Each end of both shock absorbers on a wheel module hangs on one of these, standing out sideways from an arm or a leg. Measure x from the module's middle plane. The support has a 20 mm hole, which ends at its outer face, x = 59; its inner face is at x = 34 on the arms and 19 on the leg, and cables pass inside x = 19. The shock's eye is 22 mm wide, centred on x = 91.5, and rocks on a plain bush with a 16 mm bore, 15 mm long. A 12 mm rod runs through from side to side and holds a 30 mm washer at x = 102.7 to keep the eye on. The shock pushes with up to 2.6 kN across the axis. The part must not slide inward. Four per module, so 4,800 a year.

This is a short cantilever: 2.6 kN acts 32.5 mm outside the support, which makes 85 N m. I turn it from 42CrMo4 in one chucking, drilled and reamed to 12 mm for the rod, so bore and outside run true to each other.

The body is 19.98 mm, a sliding fit in the support, from x = 22 to 80.3. That fills the arm's whole bore and stays clear of the cables. Beyond it a 15.95 mm journal carries the eye's bush and ends at x = 102.7 against the washer. The step leaves the eye 0.2 mm of play on either side.

A circlip in a groove at x = 59 bears on the support's outer face and stops the sleeve from sliding in. That groove is the weakest section, 19 mm outside and 12 mm inside: 85,000 / 566 = 150 MPa, without counting the rod. The journal's root sees about 110 MPa.

The part in CadQuery (millimetres):

```python
"""Shock sleeve. Its axis is Z: z here is the brief's x, with 0 on the module's middle plane."""

from math import hypot
import cadquery as cq

LEAD = 0.5  # lead-in chamfer
SLIP = 0.02
RUN = 0.05
ARM_IN, ARM_T = 34, 25
ARM_OUT = ARM_IN + ARM_T
SLEEVE_D = 20
SLEEVE_IN = 22
EYE_BORE = 18
EYE_W = 22
SHOCK_X = 91.5
SLEEVE_OUT = SHOCK_X + EYE_W / 2 + 0.2
EYE_BUSH = (16, EYE_BORE, 15)  # each eye rocks on a PTFE-lined bush: bore, outside, length
ROD_D = 12
CLIPS = {10: (9.6, 1, 1.8), 20: (19, 1.2, 2.6), 25: (23.9, 1.2, 3)}  # DIN 471: groove, thickness, radial width


def chamfered(profile):
    """The corners (d, z) of a turned profile; a third number is a chamfer there."""
    points = []
    for k, (d, z, *size) in enumerate(profile):
        for other in (profile[k - 1], profile[(k + 1) % len(profile)]) if size else ():
            share = size[0] / hypot((other[0] - d) / 2, other[1] - z)
            points.append((d + (other[0] - d) * share, z + (other[1] - z) * share))
        if not size:
            points.append((d, z))
    return points


def section(profile):
    """The half section of a turned piece, to be revolved about Z."""
    return cq.Workplane("XZ").polyline([(d / 2, z) for d, z in chamfered(profile)]).close()


def tube(bore, outside, z0, z1):
    """The profile of a plain ring."""
    return [(bore, z0), (outside, z0), (outside, z1), (bore, z1)]


def clip_groove(d, z):
    """The groove of a DIN 471 circlip that lies on a face at z."""
    return tube(CLIPS[d][0], d + 1, z, z + CLIPS[d][1] + 0.1)


EYE_FROM = SHOCK_X - EYE_W / 2 - 0.2
SHOCK_SLEEVE = [
    (ROD_D, SLEEVE_IN, 0.3),
    (SLEEVE_D - SLIP, SLEEVE_IN, LEAD),
    (SLEEVE_D - SLIP, EYE_FROM),
    (EYE_BUSH[0] - RUN, EYE_FROM),
    (EYE_BUSH[0] - RUN, SLEEVE_OUT, LEAD),
    (ROD_D, SLEEVE_OUT, 0.3),
]

sleeve = section(SHOCK_SLEEVE).revolve(360, (0, 0, 0), (0, 1, 0))
groove = section(clip_groove(SLEEVE_D, ARM_OUT)).revolve(360, (0, 0, 0), (0, 1, 0))

result = sleeve.cut(groove)
```
